Design the guard that shields the body of a side obstacle scanner on an indoor driverless truck from knocks, without blocking its 270° view. The scanner sits on an upright steel back plate, 76 mm wide and 3 thick, whose foot is 113 above the floor. Measured out from the plate's rear face, the scanner's front is at 53; its body is 50 wide and spans heights 190 to 226, with the round window above that. Two M8 cap screws with 13 mm heads, 48 apart and 138 high, hold the plate to the truck and must be tightened from outside with the guard in place. The bumper's contact edge below, up to 58 high, reaches 62 out and has to remain the outermost thing. The truck maker uses 1000 a year.

A U of 2 mm DC01 sheet does this, laser-cut, bent twice and welded to the plate. Its legs are 76 apart inside, so they close over the plate's edges and locate themselves for welding.

The front's inner face is at 54, 1 mm off the scanner, and its outside at 56. The contact edge, at 62, still meets an obstacle first.

In height it runs from the plate's foot at 113 up to 220. That covers most of the scanner's body and stops 6 below the window, so nothing of the guard enters the scan. Top and bottom are open, which lets the scanner go in from below and its lead pass down.

The two mounting screws end up behind the front wall. Two 15 mm holes opposite them let the key through, and also a 13 mm screw head. Tumbling rounds the edges that hands meet.

The model, in build123d:

```python
"""Scanner housing. Y is up, from midway between the mounting screws, 138 above the floor; Z points out from the back plate's rear face."""

import math
from functools import cache
from build123d import *

Y = Vector(0, 1, 0)
Z = Vector(0, 0, 1)
SIDES = (-1, 1)
CUT = Mode.SUBTRACT
SCANNER_Z = 113
SCANNER_SILL = 220
SCANNER_W = 80
SCANNER_OUT = 56
PAD_Z = 138
PAD_SCREWS = 48


def both_sides(*half):
    """A symmetric outline from its right half."""
    return [*half, *((-p[0], *p[1:]) for p in reversed(half))]


def outline(*corners, plane=Plane.XY):
    """A sketch through corners (x, y) or (x, y, radius)."""
    with BuildSketch(plane) as sketch:
        Polygon(*[c[:2] for c in corners], align=None)
        for x, y, radius in (c for c in corners if len(c) == 3):
            fillet(sketch.vertices().sort_by_distance((x, y, 0))[0], radius)
    return sketch.sketch


def boss(d, start, way, length, mode=Mode.ADD):
    with Locations(Plane(start, z_dir=way)):
        Cylinder(d / 2, length, align=(Align.CENTER, Align.CENTER, Align.MIN), mode=mode)


def bore(d, start, way, depth):
    boss(d, start, way, depth, CUT)


def channel(half, back, lip, t, radius, plane=Plane.XY):
    """The section of a bent U: half its width, the outside of its back, the end of its legs, the inside radius."""
    inside = back + math.copysign(t, lip - back)
    return outline(*both_sides((half, back, radius + t), (half, lip), (half - t, lip), (half - t, inside, radius)), plane=plane)


@cache
def make_scanner_housing():
    low, sill = SCANNER_Z - PAD_Z, SCANNER_SILL - PAD_Z
    with BuildPart() as housing:
        extrude(channel(SCANNER_W / 2, SCANNER_OUT, 0, 2, 2, Plane.XZ.offset(-low)), sill - low, dir=Y)
        for s in SIDES:  # ways for the driver
            bore(15, (s * PAD_SCREWS / 2, 0, SCANNER_OUT), -Z, 2)
    return housing.part


result = make_scanner_housing()
```
